- A lamp's reflector tilts on two level pins; this piece carries one of them.
- Datum: centre of a slot in the housing's seating face. "Up" is away from that face, "inboard" toward the lamp's axis.
- Slot: 2.4 mm inboard to outboard, 8.4 mm wide, 7 mm deep, narrowing 0.55° a side.
- Beside it, 5.8 mm inboard: a boss for a 2.9 mm thread-forming screw with a 7 mm washer.
- Pin: 4 mm diameter, axis 24.25 mm up, its end 0.6 mm outboard of the slot's centre. The reflector's flank stops 1.1 mm inboard of it. The pin's end is bevelled on its underside: from 0.2 mm below the axis it slopes inboard, 30° from upright.
- The pin arrives from above, once, and is brittle: this piece must give way. There is 3 mm of free room outboard.
- Load: up to 16 N on the pin, upward. Movement: 8° of slow tilt.
- Needed: 300,000 a year, near a hot bulb.

The pin cannot bend, so the bearing sits in a springy post, 2.4 mm thick at its root. The block is injection moulded in PBT-GF30, for stiffness near the bulb.

A funnel at the post's tip guides the pin, which pushes the post out by about 1.6 mm before it drops into a 4.2 mm hole. With 24.5 mm of free length, root strain is 3 × 2.4 × 1.6 / (2 × 24.5²) = 1 %. A small haunch eases the root.

A 6 mm tenon locates the block. It is 0.2 mm smaller than the slot, so that it always enters. Two crush ribs, each standing 0.04 mm over the slot's edge, take up the play across the width, which sets the pin's height in the lamp.

The 2.5 mm foot has a 3.2 mm clearance hole, so the screw holds the block down without steering it. The bearing hole needs a side core pin; everything else is formed along the post.

The model, in CadQuery:

```python
"""Pivot block. x runs outboard from the lamp's axis, y up along the post from the bulb's reference plane, and z is height in the lamp.
The centre of the slot in the seating face is at x = 41, y = 3, z = 0."""

import cadquery as cq

LEAST_DRAFT = 0.55
PLAY = 0.2
FILAMENT_Y = 25
FILAMENT_L = 4.5
FOCUS_Y = FILAMENT_Y + FILAMENT_L / 2
PIVOT_D = 4
PIVOT_END = 41.6
POST_X, POST_T, POST_W, POST_Y, POST_RAMP, BLOCK_Y, FOOT_T, TENON_L = 39.8, 2.4, 8.4, 34, 20, 3, 2.5, 6
CRUSH_R, CRUSH = 0.4, 0.04  # ribs on the tenon's edges, and how far each stands over the slot
SCREW_X = 35.2
WASHER_BORE = 3.2
WASHER_D = 7


def across(y):
    """A workplane square to the beam at y, with x and z as its axes."""
    return cq.Workplane("XZ", origin=(0, y, 0))


def prism(x, w, h, r, start, end, taper):
    """A rounded oblong centred on x, drawn at y = start and narrowing toward y = end."""
    plane = cq.Plane(origin=(x, start, 0), xDir=(1, 0, 0), normal=(0, end - start, 0))
    outline = cq.Sketch().rect(w, h).vertices().fillet(r)
    return cq.Workplane(plane).placeSketch(outline).extrude(abs(end - start), taper=taper)


def pivot_bore():
    r, root, tip = (PIVOT_D + PLAY) / 2, POST_X - 15, POST_X + POST_T
    return (
        cq.Workplane("XY", origin=(0, FOCUS_Y, 0))
        .polyline([(root, 0), (root, r + 0.16), (tip, r - 0.01), (tip, 0)])
        .close()
        .revolve(360, (0, 0, 0), (1, 0, 0))
    )


# A springy post with a funnel, into which the reflector's pin snaps. Its tenon locates it, and the screw only keeps it in
top, toe = BLOCK_Y + FOOT_T, SCREW_X - WASHER_D / 2 - 0.3
post_mid = POST_X + POST_T / 2

foot = (
    across(top)
    .moveTo((toe + POST_X + POST_T) / 2, 0)
    .rect(POST_X + POST_T - toe, POST_W)
    .extrude(FOOT_T)
    .edges("|Y")
    .fillet(0.4)
    .cut(across(top).moveTo(SCREW_X, 0).circle(WASHER_BORE / 2).extrude(FOOT_T))
)

tenon = prism(post_mid, POST_T - PLAY, POST_W - PLAY, 0.4 - PLAY / 2, BLOCK_Y, BLOCK_Y - TENON_L, LEAST_DRAFT)

# crush ribs take up the tenon's play in height
ribs = (
    across(BLOCK_Y)
    .pushPoints([(post_mid, side * (POST_W / 2 + CRUSH - CRUSH_R)) for side in (-1, 1)])
    .circle(CRUSH_R)
    .extrude(TENON_L - 1, taper=LEAST_DRAFT)
)

post = prism(post_mid, POST_T, POST_W, 0.4, top, POST_Y, LEAST_DRAFT)
haunch = prism(POST_X + 0.6, 2.8, POST_W - 0.4, 1, top, top + 1, 40)  # haunch at the post's root
funnel = prism(PIVOT_END - 0.25 - PIVOT_D, 2 * PIVOT_D, POST_W - 1.6, 2, POST_Y, POST_Y - 4.5, POST_RAMP)

result = (
    foot.union(tenon)
    .union(ribs)
    .union(post)
    .union(haunch)
    .cut(funnel)
    .cut(pivot_bore())
)
```
